One piece has to join two landing legs to the underside of a drone's body; the drone has one on each side, so 10,000 a year.

Take z = 0 at the body's floor and x outward from the craft's centreline. The legs are carbon tubes, 18 mm outside and 15 inside. Their axes cross the floor at x = 110.6, y = ±56, and lean 15° outward as they go down. Four 10 mm metal spacers end at the floor, with M4 threads, at (100, ±38) and (66, ±18). A 2 mm sensor lead comes up inside one leg into the body.

The battery slides past underneath: its top passes 17 mm below the floor, out to x = 76.

In a 3 g landing each leg pushes up with about 60 N. In a hard pull-up each hangs with 70 N. Mud, spray and vibration are normal.

Two leaning sockets and a level flange make an awkward shape to machine, so it is one moulding in PA6-GF30, drawn along the legs. The sockets then need no slides. The screw holes stand 15° off that direction and are drilled afterwards, square to the flange.

Each socket grips 32 mm of leg, with 0.3 mm on the diameter for epoxy at the stop and 0.6 at the mouth, and stops the tube 6 mm short of the floor. A 15 mm way goes on through for the lead. Without draft on the 32 mm bores, the nylon would shrink onto their cores and scuff as it comes off. So they have 0.25° a side: 18.3 mm at the stop and 18.6 at the mouth, which the epoxy still fills.

The flange is 4.5 mm thick and covers all four spacers, so the screws squeeze it against metal faces. Nylon settles under a screw, so each M4 x 16 has a 12 mm washer and a disc spring, pressed flat at 0.6 N m, which keeps 550 N on the joint. Ribs about 3.5 mm thick join the sockets and fan out toward the inner screws. They reach 16 mm below the flange near the legs, where the leaning tubes try to bend it. Toward the battery they slope up at 32°, and inside x = 78 they end 7 mm below the floor, 10 mm clear of the battery.

The model, in build123d:

```python
"""Leg yoke. The origin lies on the body's floor at x = 110.6, midway between the legs; z runs up along them, leaning 15 degrees inward."""

import math
from build123d import *

CUT = Mode.SUBTRACT
DRAFT = 1  # degrees, on moulded faces
BOND = 0.3
M4_CLEAR = 4.5
TUBE_WALL = 1.5
LEG_D = 18
BODY_FLOOR = 390
SKID_X = 210.5
SKID_Z = 17
LEG_Y, LEG_LEAN = 56, 15
LEG_SLOPE = math.tan(math.radians(LEG_LEAN))
YOKE_X = SKID_X - (BODY_FLOOR - SKID_Z) * LEG_SLOPE
SOCKET_WALL = 2.6
YOKE_PLAN, YOKE_T, YOKE_SOCKET, YOKE_RIB = [(-52, 27), (-10, 69), (13, 69)], 4.5, (-38, -6), (3, 18)
YOKE_RAMP = (78, 2.5, 32)  # its ribs stay low over the battery: out to where, how low, and the slope from there
YOKE_SCREWS = [(100, 38), (100, -38), (66, 18), (66, -18)]


def turned(profile, on=Plane.XY, mode=Mode.ADD):
    """Revolves a profile of (radius, height) points about a plane's normal."""
    with BuildPart() as feature:
        with BuildSketch(Plane.XZ):
            Polygon(*profile, align=None)
        revolve(axis=Axis.Z)
    add(on * feature.part, mode=mode)


def post(d, z0, z1, lean=0, on=Plane.XY, mode=Mode.ADD):
    """A round boss or hole, d across at z0, that narrows by its lean toward z1."""
    turned([(0, z0), (d / 2, z0), (d / 2 - abs(z1 - z0) * math.tan(math.radians(lean)), z1), (0, z1)], on, mode)


def prism(outline, z0, z1, lean=0, radius=0, on=Plane.XY, mode=Mode.ADD):
    """An outline at z0 with rounded corners, extruded to z1 and narrowing by its lean, the draft."""
    way = Vector(0, 0, 1 if z1 > z0 else -1)
    with BuildPart() as feature:
        with BuildSketch(Plane.XY.offset(z0)) as flat:
            Polygon(*outline, align=None)
            if radius:
                fillet(flat.vertices(), radius)
        extrude(amount=abs(z1 - z0), dir=way)
        if lean:
            draft([f for f in feature.faces() if abs(f.normal_at().Z) < 0.5], Plane((0, 0, z0), z_dir=way), lean)
    add(on * feature.part, mode=mode)


def rect(width, height, x=0, y=0):
    return span(x - width / 2, x + width / 2, y - height / 2, y + height / 2)


def span(x0, x1, y0, y1):
    return [(x0, y0), (x1, y0), (x1, y1), (x0, y1)]


def both_sides(half):
    """An outline from its half on +y."""
    return [*half, *((x, -y) for x, y in reversed(half))]


FRONT = Plane.XZ  # sketch axes x and z; its heights run toward -y
YOKE_FLOOR = Plane(Rot(0, LEG_LEAN, 0))  # the body's floor, in the yoke's frame


def yoke_moulding():
    """Along z as the legs lean: a flange under the body, two sockets and ribs between them."""
    (mouth, stop), (rib, deep) = YOKE_SOCKET, YOKE_RIB
    with BuildPart() as yoke:
        prism(both_sides(YOKE_PLAN), 16, -12, DRAFT, 6)
        split(bisect_by=YOKE_FLOOR.offset(-YOKE_T))
        with Locations((0, LEG_Y), (0, -LEG_Y)):
            post(LEG_D + 2 * SOCKET_WALL + 0.8, 5, mouth, DRAFT / 2)
        with BuildPart():
            prism(rect(rib + 0.6, 2 * LEG_Y), 5, -deep - 4, DRAFT / 2)
            prism(span(YOKE_PLAN[0][0] + 2, 0, -rib / 2 - 0.3, rib / 2 + 0.3), 16, -deep, DRAFT / 2)
            for way in (1, -1):
                prism([(x, way * y) for x, y in [(-48, 23.4), (-8, LEG_Y - 2), (-8, LEG_Y + 2.6), (-48, 28)]], 16, -deep, DRAFT / 2)
            split(bisect_by=YOKE_FLOOR.offset(-YOKE_T - deep + 2))
            knee = (YOKE_RAMP[0] - YOKE_X, -YOKE_T - YOKE_RAMP[1])
            foot = (knee[0] + deep / math.tan(math.radians(YOKE_RAMP[2])), knee[1] - deep)
            prism([(-2 * LEG_Y, knee[1]), knee, foot, (-2 * LEG_Y, foot[1])], -2 * LEG_Y, 2 * LEG_Y, on=Plane(YOKE_FLOOR.location * Location(FRONT)), mode=CUT)
        split(bisect_by=YOKE_FLOOR, keep=Keep.BOTTOM)
        with Locations((0, LEG_Y), (0, -LEG_Y)):
            post(LEG_D + BOND, stop, mouth, -DRAFT / 4, mode=CUT)  # opens toward the mouth, to come off its core
            post(LEG_D - 2 * TUBE_WALL, stop, 5, DRAFT, mode=CUT)
    return yoke.part


with BuildPart() as yoke:
    add(yoke_moulding())
    for x, y in YOKE_SCREWS:
        post(M4_CLEAR, 0, -YOKE_T, on=Plane(YOKE_FLOOR.location * Pos(x - YOKE_X, y)), mode=CUT)

result = yoke.part
```
